- This is the upper core of a removable standing leg on a 3 m display figure; 40 a year.
- Datum: the leg's root. The line starts level, 110 mm inward of it, climbs from the root to a knee 260 mm out and 565 mm up, then runs outward, 1.3° below level.
- At the start it plugs on a fixed steel stub, 30 mm in diameter and 52 mm long. One M8 screw enters the stub from above, 30 mm from the start, and must stop the leg from turning.
- Past the knee it takes a 30 mm tube, held for good, from 80 to 120 mm.
- Room: a round skin, 80 mm across at the root and 64 mm at the knee.
- Load: 150 N sideways at the foot, 1,395 mm out and 292 mm below the root.

Stub and next tube are both 30 mm, so one bore of 30.4 mm serves both ends. A wall of 1.8 mm makes it 34 mm outside. The worst section is just beyond the stub: 150 N × 1.453 m = 218 N m over 1,393 mm³ is 156 MPa, so S355 tube will do.

Two bends in one plane, 65.3° up and 66.6° back, follow the leg. Both use an 85 mm radius, so the bender needs one former. That radius leaves 56 mm of straight at the start, just enough for the 52 mm stub, and 64 mm past the knee, more than the 40 mm lap.

An 8.4 mm hole goes through the upper wall only. The M8 screw draws the tube down on the stub there, taking out the play, and sets the leg's angle.

The model, in build123d:

```python
"""Third femur tube. Its origin is the leg's root; x points outward and y up."""

import math
from collections import namedtuple
from build123d import *

LEAD_IN = 0.5
ROOT_Z = 300  # height of the leg's root above the floor
LEG_SCREW_AT = 30
LEG_SCREW_HOLE = 8.4
Leg = namedtuple("Leg", "root heading lean coxa knee hock foot tarsus rake slim")
FOOT_R = 8
LONG_TARSUS = 290
THIRD = Leg((-100, 170), 104.5, 0, 110, (260, 565), (915, 550), (1395, FOOT_R - ROOT_Z), LONG_TARSUS, 9, 18)
ANKLE_STUB = 18
CORE = ((34, 1.8), (30, 1.8), (26, 1.5))  # femur, tibia and shin: telescoping tubes
CORE_BEND = (85, 66, 52)  # their bend radii, as wide as the fairings allow
CORE_PAST, CORE_LAP = 120, 40  # each tube runs so far past its bend, and holds so much of the next
TARSUS_SOCKET = 45
PLUG_HEAD = 4
HUB_FLAT = 19


def sin(a):
    return math.sin(math.radians(a))


def cos(a):
    return math.cos(math.radians(a))


def polar(length, angle, start=(0, 0)):
    return start[0] + length * cos(angle), start[1] + length * sin(angle)


def bearing(a, b):
    return math.degrees(math.atan2(b[1] - a[1], b[0] - a[0]))


Run = namedtuple("Run", "start way length")
Turn = namedtuple("Turn", "centre radius angle")


def ankle(leg):
    return polar(leg.tarsus, 90 + leg.rake, leg.foot)


def toward(a, b, distance):
    return polar(distance, bearing(a, b), a)


def rounded_line(corners, radii):
    """The straights and the turns between them of a line whose corners are rounded."""
    points = [Vector(p) for p in corners]
    ways = [(b - a).normalized() for a, b in zip(points, points[1:])]
    angles = [math.degrees(math.atan2(a.cross(b).Z, a.dot(b))) for a, b in zip(ways, ways[1:])]
    cuts = [0, *(r * math.tan(math.radians(abs(a) / 2)) for r, a in zip(radii, angles)), 0]
    runs = [Run(points[k] + way * cuts[k], way, (points[k + 1] - points[k]).length - cuts[k] - cuts[k + 1]) for k, way in enumerate(ways)]
    turns = [Turn(run.start + Vector(0, 0, math.copysign(r, a)).cross(run.way), r, a) for run, r, a in zip(runs[1:], radii, angles)]
    return runs, turns


def core_line(leg, k):
    """Centre line of the femur (0), tibia (1) or shin (2) tube."""
    root = [(-leg.coxa, 0), (0, 0)] if leg.coxa else [toward((0, 0), leg.knee, HUB_FLAT)]
    corners = [
        [*root, leg.knee, toward(leg.knee, leg.hock, CORE_PAST)],
        [toward(leg.knee, leg.hock, CORE_PAST - CORE_LAP), leg.hock, toward(leg.hock, ankle(leg), CORE_PAST)],
        [toward(leg.hock, ankle(leg), CORE_PAST - CORE_LAP), ankle(leg), toward(ankle(leg), leg.foot, ANKLE_STUB + TARSUS_SOCKET - PLUG_HEAD)],
    ][k]
    return rounded_line(corners, [CORE_BEND[k]] * (len(corners) - 2))


Bore = namedtuple("Bore", "at along d depth kind")  # kind: "drill", "tap" or "ream"


def bored(holes):
    mouths = [Solid.make_cone(h.d / 2 + LEAD_IN, h.d / 2, LEAD_IN, Plane(h.at, z_dir=h.along)) for h in holes if h.kind == "ream"]
    return [*(Solid.make_cylinder(h.d / 2, h.depth, Plane(h.at, z_dir=h.along)) for h in holes), *mouths]


leg = THIRD
k = 0

(runs, turns), (d, wall) = core_line(leg, k), CORE[k]
with BuildPart() as tube:
    with BuildLine():
        for run, turn in zip(runs, [*turns, None]):
            end = Line(run.start, run.start + run.way * run.length) @ 1
            if turn:
                JernArc(end, run.way, turn.radius, turn.angle)
    with BuildSketch(Plane(runs[0].start, (0, 0, 1), runs[0].way)):
        Circle(d / 2)
        Circle(d / 2 - wall, mode=Mode.SUBTRACT)
    sweep()
    if leg.coxa and k == 0:
        add(bored([Bore((LEG_SCREW_AT - leg.coxa, d / 2, 0), (0, -1, 0), LEG_SCREW_HOLE, d / 2, "drill")]), mode=Mode.SUBTRACT)

result = tube.part
```
